A small cap covers the place where the power lead enters a motor housing. The joint between cap and flat housing must keep out water jets and oil.

Datum: the cap's outer face on the lead side, at mid width; y points inward, x across.
- The cap is 24 mm wide and 33 long. A 0.8 mm skirt runs round its edge; inside that, a wall 1.2 mm wide presses on the seal. When screwed down it leaves 1.55 mm.
- At y = 0 the skirt is cut by the lead's notch, about 9 mm wide. A rubber grommet there stands on the seal as far as y = 4.
- Keep clear: two feet of the cap, out to x = ±8.5 at y = 14 to 19; the M2.5 screws through them, out to x = ±8.75; a wire window, y = 13.4 to 23.6; an earthing face, up to y = 29.9, on which the earth lug and the washer on top of it reach y = 29.4.
- 60,000 a year.

The joint is flat and the groove is only a skirt, so a flat ring cut from nitrile sheet will do; nitrile stands the oil.

The sheet is 2 mm thick and is squeezed to 1.55, which is 22%. Outside it measures 22.3 x 31.3 mm, 0.05 mm a side inside the skirt, so it cannot creep outward.

The opening is 18 x 25 mm, from y = 5 to 30. As cut, it clears feet, screws, window and earthing face, the last by only 0.1 mm. Squeezing uses that up: the wall pushes aside 1.15 x 0.45 = 0.52 mm² of rubber, which the skirt turns inward, so the 2 mm thick edge moves by up to 0.26 mm and can lap the earthing face by 0.16 mm. The contact stays bare, as lug and washer end 0.3 mm short of the rubber. The rim left round the opening is 2.15 mm wide, more than the wall that presses on it. Beside the feet, though, the cap's screw columns press on its whole width: 2.15 x 0.45 = 0.97 mm² of rubber is pushed aside, so the edge, there 1.55 mm thick, moves by up to 0.62 mm and meets screws and feet.

So, once squeezed, the part as drawn does not keep clear of earthing face, screws and feet. GASKET_RIM must come down from 3 to 2.5. The opening is then 19 x 25.5 mm and the rim 1.65 mm wide, still more than the wall. The far edge moves from y = 30.5 to 30.24 at most, 0.3 mm clear of the earthing face. Beside the feet the edge moves by up to 1.65 x 0.45 / 1.55 = 0.48 mm, from x = 9.5 to 9.02, and clears the screws by 0.27 mm.

On the lead side the rim widens to 4.15 mm, so that the whole grommet stands on rubber. A tongue 9 mm wide fills the notch out to the cap's face and closes the gap in the skirt.

The part in FreeCAD (millimetres):

```python
"""Power gasket."""

import FreeCAD as App
import Part
from FreeCAD import Vector

OUTLET_W = 24
OUTLET_SKIRT = 0.8
POWER_OUTLET_L = 33
GASKET_T = 2
GASKET_RIM = 3
GASKET_SILL = 5
GROMMET_D = 9
length = POWER_OUTLET_L

inset = OUTLET_SKIRT + 0.05


def rounded_box(w, l, r, y):
    """Plate centred on x, starting at y, with its upright edges rounded."""
    box = Part.makeBox(w, l, GASKET_T, Vector(-w / 2, y, 0))
    upright = [e for e in box.Edges if abs(e.Vertexes[0].Z - e.Vertexes[-1].Z) > GASKET_T / 2]
    return box.makeFillet(r, upright)


body = rounded_box(OUTLET_W - 2 * inset, length - 2 * inset, 0.6, inset)
grommet = rounded_box(GROMMET_D, GASKET_SILL, 0.5, 0)
window = rounded_box(OUTLET_W - 2 * GASKET_RIM, length - GASKET_SILL - GASKET_RIM, 1, GASKET_SILL)

result = body.fuse(grommet).removeSplitter().cut(window).removeSplitter()
Part.show(result)
```
